- Closes the round opening in a plastic arm cover and holds that cover on. Staff remove it by hand to reach a cable connector.
- Distances run outward from the metal arm's face. The arm has an M6 thread 12 deep on the opening's axis.
- The cover's opening is 68 across. At 17.9 out it widens to a recess 76.6 across, whose rim ends at 22.
- Nothing may stand out beyond the rim, where sleeves and crutches pass.
- It is tightened by finger force only, and must press on the cover before it reaches the arm.
- Repeated removal must not wear out the thread. Wiped with disinfectant.
- Yearly need: 120.

With 120 a year a mould isn't worth buying, so the cap is printed in ABS.

A flange 76 mm across and 3 mm thick sits in the recess, 1.1 mm below the rim, and centres the cap there with 0.3 mm of play a side. Under it a 67 mm spigot enters the 68 mm opening with 0.5 mm a side. The middle boss stops 0.9 mm short of the arm, so tightening presses the flange on the cover first.

Nothing may stand out, so the grip goes inward. The face is dished 10 mm deep, with a bar 14 mm wide across it. About 20 mm on each side of the bar leaves room for fingers.

A printed thread would wear. The boss instead has a plain 6.1 mm hole, 14 mm deep, in which a steel M6 stud is bonded; the thread that is used is then metal in metal. The hole runs up into the bar, which gives it depth without a longer boss.

CAD program (build123d, mm):

```python
"""End cap."""

import math
from functools import cache
from build123d import *

FORK_Z = 40
CAP_R = 38
CAP_Z = 70
UP = (0, 0, 1)


def slot(a, b, width, mode=Mode.ADD):
    """Sketch: a slot between two centres."""
    way = Vector(*b) - Vector(*a)
    with Locations(Vector(*a) + way / 2):
        SlotCenterToCenter(way.length, width, rotation=math.degrees(math.atan2(way.Y, way.X)), mode=mode)


def revolved(profile):
    """A solid about Z from (radius, z) or (radius, z, chamfer)."""
    spots, rim = [Vector(p[0], 0, p[1]) for p in profile], []
    for k, (p, spot) in enumerate(zip(profile, spots)):
        rim += [spot + (spots[i % len(spots)] - spot).normalized() * p[2] for i in (k - 1, k + 1)] if len(p) > 2 and p[2] else [spot]
    return Solid.revolve(Face(Wire.make_polygon(rim)), 360, Axis.Z)


def turn(*profile, mode=Mode.ADD):
    add(revolved(profile), mode=mode)


def holes(at, way, *steps, lead=0, point=0):
    """Holes from the points along way, in steps of (diameter, depth), with a lead-in chamfer and the drill's point."""
    profile, top = [(0, 0), (steps[0][0] / 2 + lead, 0)], lead
    for d, depth in steps:
        profile += [(d / 2, top)] * bool(top) + [(d / 2, depth)]
        top = depth
    tool = revolved(profile + [(0, top + point)])
    add([tool.moved(Plane(p, z_dir=way).location) for p in at], mode=Mode.SUBTRACT)


@cache
def make_end_cap():
    """A dished cap with a finger bar; its stud screws into the arm and holds the cover. Z points outward, and the arm's face is at z = 52."""
    top, foot = CAP_Z + 3, FORK_Z + 13
    with BuildPart() as cap:
        turn((0, foot), (8, foot), (CAP_R - 9, CAP_Z - 11), (CAP_R - 4.5, CAP_Z - 7), (CAP_R - 4.5, CAP_Z), (CAP_R, CAP_Z), (CAP_R, top, 1), (CAP_R - 7, top), (CAP_R - 11, CAP_Z - 7), (0, CAP_Z - 7))
        with BuildSketch(Plane.XY.offset(CAP_Z - 7)):
            RectangleRounded(14, 2 * CAP_R - 12, 4)
        extrude(amount=10)
        with BuildSketch(Plane.XY.offset(top)):
            slot((0, -20), (0, 20), 5)
        extrude(amount=-1.6, mode=Mode.SUBTRACT)
        holes([(0, 0, foot)], UP, (6.1, 14))
    return cap.part


result = make_end_cap()
```
